- Function: the pivot between a balancing cylinder's rod and the ear on a robot's cast link arm.
- All depths are from the ear's machined outer face, which is 88 mm across.
- The ear has a 40 mm bore, 118 mm deep and closed at the end. A slot for the rod's eye crosses it from 50.9 to 89.1 mm.
- In the slot sits a roller bearing with a 40 mm bore, 38 mm wide. Its inner ring rests on this part.
- Four M8 threads lie round the bore on a 62 mm circle.
- Load: up to 80 kN across the axis, at the middle of the slot. The link swings through 135°.
- It must go in and come out from the outer face only.
- 500 a year, for dusty halls.

This is a pin in double shear, put in from one side. It is turned from tempered 42CrMo4 bar and blackened.

The shank is 39.99 mm across, a close sliding fit in the 40 mm bore, so it can be pushed in through the bearing. It is 116 mm long, which leaves 2 mm before the bore's end and puts 27 mm of it into the inner cheek.

At 80 kN the two shear planes see 80,000 / (2 × 1,257) = 32 MPa. The shank slides in the cheeks, so they don't clamp it against bending. With each cheek's push taken at the middle of a 27 mm length, bending gives 80,000 × (38.2 + 2 × 27) / 8 / 6,283 = 147 MPa, well below the 650 MPa or so at which tempered bar of this size yields. The inner cheek is pressed with 40,000 / (40 × 27) = 37 MPa.

An 82 mm head, 8 mm thick, carries four 9 mm holes for the M8 screws. They stop the pin from turning or creeping out, and don't carry the cylinder's pull.

The head lies flat on the ear and the bore is closed behind the shank, so with the four holes alone the pin would go in from the outer face but couldn't be drawn out again. Two M8 threads therefore go right through the head, opposite each other on the 62 mm circle and midway between the holes. Grease keeps the dust out of them.

To take the pin out, the link is propped, the cylinder held in a sling so that it can't drop off the pin, its pull let off and the four screws removed. Two of these 20 mm screws, turned into the threads against the ear's face, lift the head by at least 8 mm. Two M8 screws 100 mm long, threaded up to their heads, then push the pin out to 88 mm. That frees it from the inner cheek and the bearing, and the last 28 mm are drawn by hand.

The part in build123d (millimetres):

```python
"""Rod pin."""

import math
from collections import namedtuple
from functools import cache
from build123d import *

CENTRE = ((0, 0),)
PITCH = {3: 0.5, 4: 0.7, 5: 0.8, 6: 1, 8: 1.25, 10: 1.5, 12: 1.75, 16: 2, 20: 2.5, 24: 3}
CLEARANCE = {3: 3.4, 4: 4.5, 5: 5.5, 6: 6.6, 8: 9, 10: 11, 12: 13.5, 16: 17.5, 20: 22, 24: 26}
HEAD = {3: 5.5, 4: 7, 5: 8.5, 6: 10, 8: 13, 10: 16, 12: 18, 16: 24}  # ISO 4762
LEAD = 0.5  # lead-in chamfers
RING_LEAD = 1.5, 2.6  # wide and long, where an O-ring enters a milled bore: 30 degrees, the flattest chamfer mill
SEAL_LEAD = 1.5, 4  # the same on turned pieces, 20 degrees
Cut = namedtuple("Cut", "kind way level d depth spots cored pitch tilt sealed", defaults=(CENTRE, 0, 0, 0, False))
Screws = namedtuple("Screws", "size length way level grip spots")


def sign(way):
    return 1 if way[0] == "+" else -1


def point(way, level, spot=(0, 0)):
    k = "XYZ".index(way[1])
    return Vector(*spot[:k], level, *spot[k:])


def side(way, level, spot=(0, 0)):
    """The plane at level that looks along way."""
    return Plane(point(way, level, spot), (0, 1, 0) if way[1] == "X" else (1, 0, 0), point(way, sign(way)))


def on(way, level, spot=(0, 0), turn=0, tilt=0):
    """Places a piece with its z along way."""
    return Rot(0, tilt, 0) * side(way, level, spot).location * Rot(0, 0, turn)


def polar(radius, angle, centre=(0, 0)):
    return centre[0] + radius * math.cos(math.radians(angle)), centre[1] + radius * math.sin(math.radians(angle))


def ring(d, count, start=0, centre=(0, 0), group=(0,)):
    """Spots on a bolt circle, singly or in groups."""
    return tuple(polar(d / 2, start + 360 * k / count + off, centre) for k in range(count) for off in group)


def passed(screws, sunk=0):
    """Clearance holes for a set of screws, counterbored if sunk."""
    top = screws.level + sign(screws.way) * sunk
    holes = [Cut("drill", screws.way, top, CLEARANCE[screws.size], screws.grip + sunk + 1, screws.spots)]
    return holes + [Cut("sink", screws.way, top, HEAD[screws.size] + 1, sunk, screws.spots)] if sunk else holes


def cutter(cut):
    """What one feature takes away below z = 0."""
    r, pitch = cut.d / 2, cut.pitch or PITCH.get(cut.d, 0)
    if cut.kind == "tap":
        core, floor = r - pitch / 2, -cut.depth - 2 * pitch
        wall = [(r, 0), (r, -cut.depth), (core, -cut.depth), (core, floor), (0, floor - 0.36 * core)]
    elif cut.kind == "back":  # a ring behind a flange
        return spun([(cut.cored / 2, 0), (r, 0), (r, -cut.depth), (cut.cored / 2, -cut.depth)])
    elif cut.kind in ("bore", "ream"):
        wide, long = RING_LEAD if cut.sealed else (LEAD, LEAD)
        wall = [(r + wide, 0), (r, -long), (r, -cut.depth), (0, -cut.depth)]
    elif cut.kind == "notch":
        return spun([(0, 1), (r + 1, 1), (1, 1 - r), (1, -cut.depth), (0, -cut.depth - 0.36)])
    else:
        wall = [(r, 0), (r, -cut.depth), (0, -cut.depth - 0.36 * r * (cut.kind == "drill"))]
    return spun([(0, 0), *wall])


def pocket(cut):
    """A cutter of d covers the rectangle, or runs along the line, between two spots."""
    plane = side(cut.way, cut.level)
    a, b = (plane.to_local_coords(point(cut.way, cut.level, spot)) for spot in cut.spots)
    size = abs(a.X - b.X) + cut.d, abs(a.Y - b.Y) + cut.d
    with BuildSketch(plane) as mouth, Locations((a + b) / 2):
        if cut.kind == "pocket" and min(size) > cut.d + 0.01:
            RectangleRounded(*size, cut.d / 2)
        else:
            SlotCenterToCenter((b - a).length, cut.d, rotation=math.degrees(math.atan2(b.Y - a.Y, b.X - a.X)))
    return Solid.extrude(mouth.sketch.face(), plane.z_dir * -cut.depth)


def remove(*bodies):
    add(bodies, clean=False, mode=Mode.SUBTRACT)


def machine(cuts, place=Location()):
    """Takes machined features out of the part that is being built, one kind after the other."""
    for kinds in (("face", "pocket", "slot", "back"), ("sink",), ("bore", "ream"), ("drill", "notch"), ("tap",)):
        chosen = [cut for cut in cuts if cut.kind in kinds]
        tools = [pocket(cut) for cut in chosen if cut.kind in ("pocket", "slot")]
        tools += [cutter(cut).moved(on(cut.way, cut.level, spot, tilt=cut.tilt)) for cut in chosen if cut.kind not in ("pocket", "slot") for spot in cut.spots]
        if tools:
            remove(*(tool.moved(place) for tool in tools))


def outline(points):
    """A face through (x, y) or (x, y, corner radius)."""
    face = Face(Wire.make_polygon([p[:2] for p in points]))
    for p in points:
        if len(p) > 2 and p[2]:
            face = face.fillet_2d(p[2], [face.vertices().sort_by_distance((*p[:2], 0))[0]])
    return face


def spun(profile, place=Location()):
    """A solid of revolution about z through (radius, z) or (radius, z, corner radius)."""
    return Solid.revolve(Plane.XZ * outline(profile), 360, Axis.Z).moved(place)


def stepped(steps, inside=False, sealed=None):
    """(radius, z) along turned steps (start, (d, to), (d, to), ...), with a lead-in on each outer corner; a long one on the diameter that is sealed."""
    z, line, way = steps[0], [], -1 if inside else 1
    sizes = [d for d, _ in steps[1:]]
    for k, (d, to) in enumerate(steps[1:]):
        r, (wide, long) = d / 2, SEAL_LEAD if d == sealed else (LEAD, LEAD)
        first = d and (k == 0 or way * (d - sizes[k - 1]) >= 2 * LEAD)
        last = d and (k == len(sizes) - 1 or way * (d - sizes[k + 1]) >= 2 * LEAD)
        line += [(r - way * wide, z), (r, z + long)] if first else [(r, z)]
        line += [(r, to - long), (r - way * wide, to)] if last else [(r, to)]
        z = to
    return list(dict.fromkeys(line))


def turned(outside, inside=None, sealed=None):
    """A stepped round body along z, with a stepped bore if there is one (0 where it is solid)."""
    back = stepped(inside, True) if inside else [(0, outside[0]), (0, outside[-1][1])]
    return spun(stepped(outside, sealed=sealed) + back[::-1])


EAR_AT = (-205, 18)
EAR_FACE = -335
EAR_SCREWS = Screws(8, 20, "-Y", EAR_FACE - 8, 8, ring(62, 4, 45, EAR_AT))


def seen(screws, place):
    """A set of screws in the coordinates of a piece that stands at place."""
    back = place.inverse()
    heads = [(back * Pos(point(screws.way, screws.level, spot))).position for spot in screws.spots]
    up = (back * Pos(point(screws.way, screws.level + sign(screws.way), screws.spots[0]))).position - heads[0]
    return screws._replace(way="+Z" if up.Z > 0 else "-Z", level=round(heads[0].Z, 3), spots=tuple((p.X, p.Y) for p in heads))


@cache
def make_round(outside, inside=None, cuts=(), sealed=None):
    """A turned piece, with what is drilled and milled in it afterwards."""
    with BuildPart() as part:
        add(turned(outside, inside, sealed))
        machine(cuts)
    return part.part


EAR_PIN = 40
EAR_PLACE = on("-Y", EAR_FACE, EAR_AT)
JACKING = Cut("tap", "+Z", EAR_SCREWS.grip, EAR_SCREWS.size, EAR_SCREWS.grip + 3, ring(62, 2))  # screws turned in here press on the ear and push the pin out
ROD_PIN = (-116, (EAR_PIN - 0.01, 0), (82, 8)), None, (*passed(seen(EAR_SCREWS, EAR_PLACE)), JACKING)

result = make_round(*ROD_PIN)
```
